- Keeps hose water and dirt away from the main bearing at each end of a conveyor drum. The drum's housing turns at 22 rpm; the shaft cap in front of it stands still.
- Datum: the housing's outer face. The seal sits in a recess 49 mm across and 4 mm deep, and turns with it.
- The bearing lies flush with the recess floor. Its outer ring, 42 mm across, turns with the housing; its inner ring, 27 mm outside, stands still.
- The cap's flange is 45 mm across, and its flat back lies 0.5 mm inside the recess. A 26 mm hub runs on from it to the bearing.
- The drum can shift 0.25 mm either way along the shaft, and contact must hold throughout.
- Up to 80 °C, with traces of grease and oil.
- 40,000 a year, two per drum.

Something has to close the gap between a turning recess and a still flange while the drum shifts endways. A soft lip that runs on the flange's flat back can follow that. Nitrile rubber stands the grease and 80 °C, and rubbing is slow: π × 0.04 m × 22/60 is about 0.05 m/s.

The lip is about 1 mm thick and flares outward to 40 mm, so water from outside presses it onto the flange. Free, it reaches 0.5 mm past the flange's back. With the drum's shift it stays pressed by 0.25 to 0.75 mm.

The rim is 49.4 mm across, so the recess squeezes it 0.2 mm all round and it needs no other fixing. A 1.2 mm web joins rim and lip. The 32 mm bore stays 2.5 mm clear of the bearing's still inner ring.

The seal is compression moulded with the parting at its back, which keeps flash off the lip.

CAD program (CadQuery, mm):

```python
"""Deflector seal. Its rim is squeezed in the recess, and its lip presses on the back of the cap's flange."""

import cadquery as cq

RECESS_D, RECESS_L = 49, 4
LIP_D, LIP_ROOT, LIP_PRESS, DEFLECTOR_T = 40, 32, 0.5, 1.2  # deflector seal
FLANGE_RIM = 0.5


def half_section(*points):
    """The (radius, z) outline of a round piece."""
    return cq.Workplane("XZ").polyline(points).close()


rim, tip, root = RECESS_D / 2 + 0.2, LIP_D / 2, LIP_ROOT / 2
web, lip = RECESS_L - DEFLECTOR_T, FLANGE_RIM - LIP_PRESS
seal = half_section((rim, RECESS_L), (rim, 1), (rim - 1.7, 1), (rim - 1.7, web), (root + 1.5, web),
                    (tip, lip + 0.5), (tip, lip), (tip - 1, lip), (root, web),
                    (root, RECESS_L)).revolve(360, (0, 0, 0), (0, 1, 0))

result = seal
```
